One of two uprights that carry a safety scanner's plastic pedestal on a delivery cart, clear of the cart's skirt.

- Datum: underside of the steel foot plate, which is 10 mm thick and part of the welded chassis.
- The pedestal rests on the upright at 123 mm. A screw comes down through 8 mm of plastic there, in a 5.5 mm hole.
- The skirt's deck lies between 30 and 36 mm and must not be touched; its opening can be up to 20 mm across.
- Load: a 200 N sideways knock at 164 mm, shared by the two uprights. The scanner must stay level afterwards.
- The two uprights stand in a line along the cart, 80 mm apart at the front scanner and 40 mm at the rear one. The scanner's middle is beyond both, 70 mm past the nearer upright at the front and 48 mm at the rear.
- Indoor use, wet mopping.
- 200 needed a year.

The scanner must not lean after a knock, so the upright belongs to the chassis rather than to the flexible skirt. Round bar is enough: 16 mm bright S235, sawn to 123 mm, set through the foot plate and welded, then coated with the chassis.

Shared evenly, each upright takes 100 N at 154 mm above the plate's top. That is 15,400 N·mm on a section modulus of 402 mm³, or 38 MPa, against the steel's 235 MPa yield. But the scanner stands beyond both uprights, so a knock on it also twists the pedestal. At the rear that puts another 200 × 68 / 40 = 340 N on the nearer upright and takes as much off the other. Together that is 440 N, which gives 440 × 154 = 67,800 N·mm at the foot, or 169 MPa. The bar stays straight with 28% to spare, even if the pedestal's bores are too loose to stiffen it. By the same sum a 12 mm bar would see 400 MPa, far over its yield, and the scanner could be left leaning.

The upper end is the pedestal's seat, so it is cut square and tapped M5, 14 mm deep. A 16 mm screw passes 8 mm of plastic and holds in 8 mm of thread. At 16 mm across, the bar needs a 16.1 mm hole in the foot plate and 16.4 mm bores in the pedestal. A 19 mm opening in the skirt leaves 1.5 mm all round it.

The model, in CadQuery:

```python
"""Scanner pillar."""

import cadquery as cq

PILLAR_D, PILLAR_Z, PILLAR_TAP = 16, (326, 449), 14

length = PILLAR_Z[1] - PILLAR_Z[0]

result = (
    cq.Workplane("XY")
    .circle(PILLAR_D / 2)
    .extrude(length)
    .faces(">Z")
    .workplane()
    .hole(5, PILLAR_TAP)
)
```
